This part joins a strain-wave gear to the cast aluminium fork of a robot's shoulder and puts the gear's fixed ring and its output bearing on one axis; it passes up to 333 N m to the fork and keeps the grease in. From the fork's seat, outward positive, the fork has an 88 mm bore 8 mm deep with 90 mm of room behind it and 118 mm in front, and three cast bosses about 10 mm wide reach in to radius 55.5 mm at 50°, 139° and 341°; the fixed ring, 110 mm across, sits at +3 mm under twelve M5 on a 100 mm circle, and the flexing cup needs 83 mm of room down to -22 mm. The output bearing, 76 mm outside, lies from -35.5 to -27.5 mm and must stand proud for a clamping ring with eight M2.5 on an 82.4 mm circle; 1,200 a year.

Both halves of the gear must run true to about 0.01 mm, closer than a cast fork can be trusted to hold them. One steel sleeve therefore carries both seats. It is turned from hollow C45 bar, and the 76.01 mm bearing seat and the 110.01 mm register are ground in one holding.

The barrel is 87.96 mm outside. Its wall is 2.5 mm round the cup and 6 mm round the bearing, where the M2.5 threads need it. The sleeve ends 1.75 mm short of the bearing's outer face, so the clamping ring presses on the bearing first.

The flange is only 3 mm thick, since the twelve screws squeeze it between gear and fork: 12 × 7 kN × 0.1 × 50 mm = 420 N m by friction. A rim rises 4 mm round the gear. Three 18 mm notches clear the bosses, and an O-ring groove in the gear's seat keeps the grease in.

The part in build123d (millimetres):

```python
"""J2 reducer sleeve. z points outward; the fork's seat lies at z = -2, so heights here are 2 mm less than those counted from the seat."""

import math
from collections import namedtuple
from build123d import *

SHOULDER_X, SHOULDER_Z = 40, 375  # J2 from the J1 axis and from the deck
ARM_L = 340  # J2 to J3
ELBOW_RISE = 40  # J3 to the J4 line
FOREARM_L = 350  # J3 to the wrist centre, along J4
FRONT, REAR, LEFT, RIGHT, UP, DOWN = (1, 0, 0), (-1, 0, 0), (0, 1, 0), (0, -1, 0), (0, 0, 1), (0, 0, -1)
LEAD = 0.5  # lead-in chamfers
PLAY = 0.04  # comes off each pilot
SLIDING_SEAT = 0.01
PITCH = {2.5: 0.45, 3: 0.5, 4: 0.7, 5: 0.8, 6: 1, 8: 1.25, 10: 1.5}
CLEAR = {2.5: 2.9, 3: 3.4, 4: 4.5, 5: 5.5, 6: 6.6, 8: 9, 10: 11}
HEAD = {2.5: (4.5, 2), 3: (5.5, 2.5), 4: (7, 3), 5: (8.5, 4), 6: (10, 5), 8: (13, 6), 10: (16, 8)}  # ISO 4762: across, key
DECK_Z = 60
CHEEK = [(SHOULDER_X, SHOULDER_Z, 65), (225, 232, 297), (-32, 150, 40), (24, 150, 40), (363, 205, -299)]
FORK_SEAT = 68
OVAL = [(0, 152, 58), (0, ARM_L, 56)]
ELBOW_REAR = -68
PRONG_SEAT = 49
Cover = namedtuple("Cover", "rim seam height ridge m inset near")
TURRET_COVER = Cover(CHEEK, 81, 29.5, [(-3, 170), (-2, 240), (10, 305), (SHOULDER_X, SHOULDER_Z)], 4, 5.5, [(78, 420), (-3, 412), (-54, 321), (-65, 224), (58, 224), (96, 356)])
ARM_COVER = Cover(OVAL, 86, 24.5, [c[:2] for c in OVAL], 4, 6.5, [(-50, 330), (50, 330), (-51, 150), (51, 150), (0, 98)])
Bearing = namedtuple("Bearing", "name d od w grams kind", defaults=["thin section ball bearing {}-2RS"])
B6800 = Bearing("6800", 10, 19, 5, 5)
B688 = Bearing("688", 8, 16, 5, 4)
CROSSED = "slim crossed roller bearing {}, preloaded, with one-piece rings"
X608, X508 = Bearing("CRBS608", 60, 76, 8, 94, CROSSED), Bearing("CRBS508", 50, 66, 8, 84, CROSSED)
MOUNTING = "size ratio rated peak  od flange pcd n m  body  out out_d out_pcd out_n out_m  hub_t out_screw "
OUT_PILOT = 2
Cup = namedtuple("Cup", MOUNTING + "teeth_d room depth boss boss_t bore boss_pcd boss_m hub shaft key key_l grams  floor spline_z case_od case_pcd lid_seat o_ring bearing tail")
CUP32 = Cup(32, 100, 137, 333, 110, 14, 100, 12, 5, 88, 46, 60, 50, 16, 5, 9, 20, teeth_d=81.28, room=83, depth=23.8, boss=52, boss_t=6.8, bore=26, boss_pcd=40, boss_m=8,
            hub=31.4, shaft=14, key=5, key_l=14, grams=(445, 178, 267), floor=-2, spline_z=1, case_od=115, case_pcd=100, lid_seat=5, o_ring=86, bearing=X608, tail=B6800)
CUP25 = Cup(25, 80, 63, 137, 85, 10, 75, 12, 4, 76, 36, 50, 40, 8, 5, 4.5, 12, teeth_d=63.5, room=64.5, depth=21.8, boss=40, boss_t=5.3, bore=20, boss_pcd=30, boss_m=6,
            hub=25.1, shaft=11, key=4, key_l=10, grams=(210, 84, 126), floor=-3.5, spline_z=5, case_od=92, case_pcd=85, lid_seat=4.4, o_ring=67, bearing=X508, tail=B688)
CUP_PLAY = 1.2
CARRIER_GAP = 1
CARRIER_L = 5.5
CARRIER_RIM = 1
CARRIER_SCREWS = 8
CARRIER_PCD = {CUP32: 82.4, CUP25: 71}  # the heads of its screws pass through the fork's pilot bore
O_CORD, O_GROOVE = 1, (1.5, 0.75)
CASE_SEAT = 3.5
REGISTER, GEAR_PLAY, NOTCH_D = 4, 0.01, 18  # sleeve and lid reach this far over the circular spline; play of each pilot that centres the gear
SEATS = {"J1": Plane((0, 0, DECK_Z), LEFT, DOWN), "J2": Plane((SHOULDER_X, -FORK_SEAT, SHOULDER_Z), FRONT, RIGHT),
         "J3": Plane((0, -FORK_SEAT, ARM_L), FRONT, RIGHT), "J4": Plane((ELBOW_REAR, 0, ELBOW_RISE), RIGHT, REAR),
         "J5": Plane((FOREARM_L, -PRONG_SEAT, 0), DOWN, RIGHT)}


def polar(r, angle):
    return r * math.cos(math.radians(angle)), r * math.sin(math.radians(angle))


def ring(pcd, n, start=0.0):
    return [polar(pcd / 2, start + 360 * k / n) for k in range(n)]


def face_at(way, at):
    """A face that looks along way, at that coordinate. Places on it are (x, y), (x, z) or (y, z) of the link."""
    return {UP: Plane.XY.offset(at), RIGHT: Plane.XZ.offset(-at), FRONT: Plane.YZ.offset(at)}[way]


def outline(circles, inset=0.0):
    """Circles (x, y, r), taken counter-clockwise and joined by tangents. A negative r is a hollow."""
    rounds = [(Vector(x, y), r - inset) for x, y, r in circles]
    pairs = list(zip(rounds, rounds[1:] + rounds[:1]))
    out = [(b - a).normalized().rotate(Axis.Z, -math.degrees(math.acos((ra - rb) / (b - a).length))) for (a, ra), (b, rb) in pairs]
    edges = []
    for k, ((a, ra), (b, rb)) in enumerate(pairs):
        edges.append(Edge.make_tangent_arc(a + out[k - 1] * ra, out[k - 1].rotate(Axis.Z, 90), a + out[k] * ra))
        edges.append(Edge.make_line(a + out[k] * ra, b + out[k] * rb))
    return Wire(edges)


def rounded(points, r):
    return [(x, y, r) for x, y in points]


def prism(circles, plane, length, inset=0.0):
    return Solid.extrude(Face(plane * outline(circles, inset)), plane.z_dir * length)


def stepped(z, steps, inside=False, lead=LEAD):
    """A turned profile (r, z) from z through steps (diameter, up to z), with a chamfer on each corner that stands out."""
    way, points = -1 if inside else 1, []
    for k, (d, to) in enumerate(steps):
        r = d / 2
        first = k == 0 or way * (d - steps[k - 1][0]) > 2 * lead
        last = k == len(steps) - 1 or way * (d - steps[k + 1][0]) > 2 * lead
        points += [(r - way * lead, z), (r, z + lead)] if first else [(r, z)]
        points += [(r, to - lead), (r - way * lead, to)] if last else [(r, to)]
        z = to
    return points


def turned(outer, inner=None):
    """The solid between two profiles (r, z)."""
    inner = inner or [(0, outer[0][1]), (0, outer[-1][1])]
    return Solid.revolve(Face(Wire.make_polygon([(r, 0, z) for r, z in [*outer, *inner[::-1]]])), 360, Axis.Z)


Cut = namedtuple("Cut", "name kind way spots size depth through")


def cut(name, kind, plane, places, size, depth, behind=False, through=False):
    """A feature at places on a plane; the tool comes from the side that the plane looks to, or from behind it."""
    return Cut(name, kind, plane.z_dir * (-1 if behind else 1), [plane.from_local_coords(p) for p in places], size, depth, through)


def tap_drill(feature):
    """Diameter and depth of the hole under a thread."""
    pitch = PITCH[feature.size]
    return feature.size - pitch, feature.depth + (0 if feature.through else 2 * pitch)


def cutter(feature):
    """What a feature takes away."""
    _, kind, way, spots, size, depth, through = feature
    if kind in ("face", "pad"):  # spots are corner centres, size their radius
        plane = Plane(spots[0], z_dir=(spots[1] - spots[0]).cross(spots[2] - spots[1]))
        flat = [tuple(plane.to_local_coords(s))[:2] for s in spots]
        return [Solid.extrude(Face(plane * outline(rounded(flat, size))), way * depth)]
    r = size / 2
    if kind == "slot":
        along = spots[1] - spots[0]
        return [prism([(0, 0, r), (along.length, 0, r)], Plane(spots[0], along, way), depth)]
    if kind == "oblong":
        along = spots[1] - spots[0]
        ends, floor = [(0, 0, r), (along.length, 0, r)], Plane(spots[0], along, way)
        mouth = prism(ends, floor.offset(depth - LEAD), 2 * LEAD, -LEAD)
        return [prism(ends, floor, depth - LEAD) + mouth.chamfer(LEAD, None, mouth.edges().group_by(Axis(spots[0], way))[0])]
    if kind == "groove":
        x, _, z = spots[0]
        return [Plane((0, 0, z), z_dir=way) * turned(*[[(x + s * r, 0), (x + s * r, depth)] for s in (1, -1)])]
    if kind == "bore":
        profile = [(r, 0), (r, depth - LEAD), (r + LEAD, depth)]
    elif kind in ("pocket", "seat", "spot"):
        profile = [(r, 0), (r, depth)]
    elif kind == "tap" and not through:
        core, deep = tap_drill(feature)
        profile = [(core / 2, -deep), (core / 2, -depth), (r, -depth), (r, 0)]
    elif kind == "ream" and not through:
        profile = [(r - 0.1, -depth - 0.6), (r - 0.1, -depth), (r, -depth), (r, 0)]
    else:
        profile = [(r, -depth), (r, 0)]
    return [Plane(s, z_dir=way) * turned(profile) for s in spots]


def machine(features):
    """Takes the features off the part that is being built, one after the other."""
    for feature in features:
        add(cutter(feature), mode=Mode.SUBTRACT)


def flange_holes(unit):
    return ring(unit.pcd, unit.n, 0 if isinstance(unit, Cup) else 180 / unit.n)


def fork_holes(unit):
    """J2's case shares the circular spline's screws; J3's has its own, between those."""
    return ring(unit.case_pcd, unit.n, 180 / unit.n) if unit is CUP25 else flange_holes(unit)


def cover_screws(cover):
    """(x, z, way out x, way out z) of a cover's screws, on the line that runs inside its rim."""
    line, spots = outline(cover.rim, cover.inset), []
    for near in cover.near:
        at = line.closest_points(Vertex(*near, 0))[0]
        out = (outline(cover.rim).closest_points(Vertex(*at))[0] - at).normalized()
        spots.append((round(at.X, 1), round(at.Y, 1), out.X, out.Y))
    return spots


Turned = namedtuple("Turned", "outer inner cuts fillets", defaults=[()])


def cup_floor(cup):
    """The flexspline's output face."""
    return cup.spline_z - cup.depth


def carrier_z(cup):
    return OUT_PILOT + CARRIER_GAP - cup.out


def roller_z(cup):
    return carrier_z(cup) + CARRIER_L


def sleeve_end(cup):
    return roller_z(cup) + CARRIER_RIM + O_GROOVE[1]


def carrier_holes(cup):
    return ring(CARRIER_PCD[cup], CARRIER_SCREWS)


def o_ring_groove(d, z, side):
    width, depth = O_GROOVE
    return cut("O-ring groove", "groove", face_at(UP, z - side * depth), [(d / 2 + O_CORD - width / 2, 0)], width, depth, behind=side < 0)


def notches(joint, r, out):
    """Centres of the notches that clear the cover's screw bosses in a rim of radius r; they lie so far out from the screws."""
    seat, cover = SEATS[joint].origin, {"J2": TURRET_COVER, "J3": ARM_COVER}[joint]
    centres = [(x - seat.X + out * nx, y - seat.Z + out * ny) for x, y, nx, ny in cover_screws(cover)]
    return [at for at in centres if math.hypot(*at) < r + NOTCH_D / 2]


def reducer_sleeve(cup):
    """Reaches through the fork's wall round the cup. It carries the crossed-roller bearing and centres the circular spline, so both halves of the gear run on its axis."""
    bearing, end, top, rim = cup.bearing, sleeve_end(cup), face_at(UP, cup.spline_z), cup.spline_z + REGISTER
    bores = [(bearing.od + SLIDING_SEAT, roller_z(cup) + bearing.w), (bearing.od - 4, cup_floor(cup) - CUP_PLAY), (cup.room, cup.spline_z), (cup.od + GEAR_PLAY, rim)]
    cuts = [o_ring_groove(cup.o_ring, cup.spline_z, 1), cut("seal carrier screws", "tap", face_at(UP, end), carrier_holes(cup), 2.5, 4.6, behind=True)]
    if cup is CUP32:
        cuts += [cut("screws", "drill", top, flange_holes(cup), CLEAR[cup.m], cup.spline_z - cup.floor, through=True),
                 *[cut("notch", "pocket", face_at(UP, cup.floor - 0.3), [at], NOTCH_D, rim - cup.floor + 0.3) for at in notches("J2", cup.case_od / 2, 3.7)]]
    else:
        heads = face_at(UP, cup.floor + CASE_SEAT)
        cuts += [cut("screw heads", "spot", heads, fork_holes(cup), HEAD[cup.m][0] + 1.5, rim - heads.origin.Z),
                 cut("fork screws", "drill", heads, fork_holes(cup), CLEAR[cup.m], CASE_SEAT, through=True), cut("lid screws", "tap", top, flange_holes(cup), cup.m, 6.7)]
    outer = stepped(end, [(cup.body - PLAY, cup.floor), (cup.case_od, rim)], lead=0.3)
    return Turned(outer, stepped(end, bores, inside=True, lead=0.3), cuts)


cup = CUP32
piece = reducer_sleeve(cup)

with BuildPart() as part:
    with BuildSketch(Plane.XZ) as profile:
        with BuildLine():
            Polyline(*piece.outer, *piece.inner[::-1], close=True)
        make_face()
        for corner, radius in piece.fillets:
            fillet(profile.vertices().sort_by_distance(corner)[0], radius)
    revolve(axis=Axis.Z)
    machine(piece.cuts)

result = part.part
```
